A crusher's fixed jaw plate stands on this part and must be drawn against the wall behind it, with no bolts through its working face. The datum is the plate's lower back edge, which lies on the wall.

- The plate's lower end rises away from the wall at 20 degrees. Its toothed part is 890 mm wide.
- The wall is S355 and upright. It ends 55 mm below the datum, and nothing may hang lower.
- Rock falls past from 80 mm off the wall outward, where the floors of the plate's tooth valleys lie.
- The plate weighs about 0.9 t. A 20 degree wedge at its top is pulled in by two M36 bolts at 600 N m: 2 × 600 / (0.2 × 0.036) = 167 kN. Without friction that presses the plate down with 167 / tan 20° = 0.46 MN.
- Plates are changed on site, outdoors.
- Yearly need: 40.

The seat's top slopes up at 20 degrees away from the wall, like the plate's end. Weight and wedge then push the plate down the slope and against the wall, so nothing has to hold it through its face.

I saw it from S355 bar, 890 mm long. It stands 75 mm off the wall, 5 mm behind the tooth valleys, so falling rock passes it.

The plate covers the joint with the wall, and a fillet weld there would lift it. So the back is bevelled above and below for two groove welds, with a 15 mm land between them. The dovetail is milled after welding, which trims the upper weld to the same slope and removes distortion. The program shows it as milled, so I saw the slope 5 mm higher.

The 0.46 MN acts about 53 mm from the wall on a joint 55 mm high: 460 000 × 53 / (890 × 55² / 6) = 54 MPa. The slope's outward push adds about 20 MPa, which S355 carries easily.

The part in OpenSCAD (millimetres):

```openscad
// Plate seat. The dovetailed bar that the fixed jaw plate stands in; its back is bevelled for a groove weld above and below.

$fn = 96;

PLATE_T = 40;
WELD_BEVEL = 20;                            // for the groove welds; the upper one is milled flush with the dovetail
JAW_PLATE_HALF = 445;
DOVETAIL = 20;
FIXED_PLATE_Z = 95;
SEAT_W = 75;

drop = FIXED_PLATE_Z - PLATE_T;
run_out = WELD_BEVEL / (1 - tan(DOVETAIL));

module bar() {
    rotate([90, 0, 0])
        linear_extrude(height = 2 * JAW_PLATE_HALF, center = true)
            polygon([
                [0, WELD_BEVEL - drop],
                [WELD_BEVEL, -drop],
                [SEAT_W, -drop],
                for (x = [SEAT_W, run_out]) [x, x * tan(DOVETAIL)],
                [0, -WELD_BEVEL]
            ]);
}

bar();
```
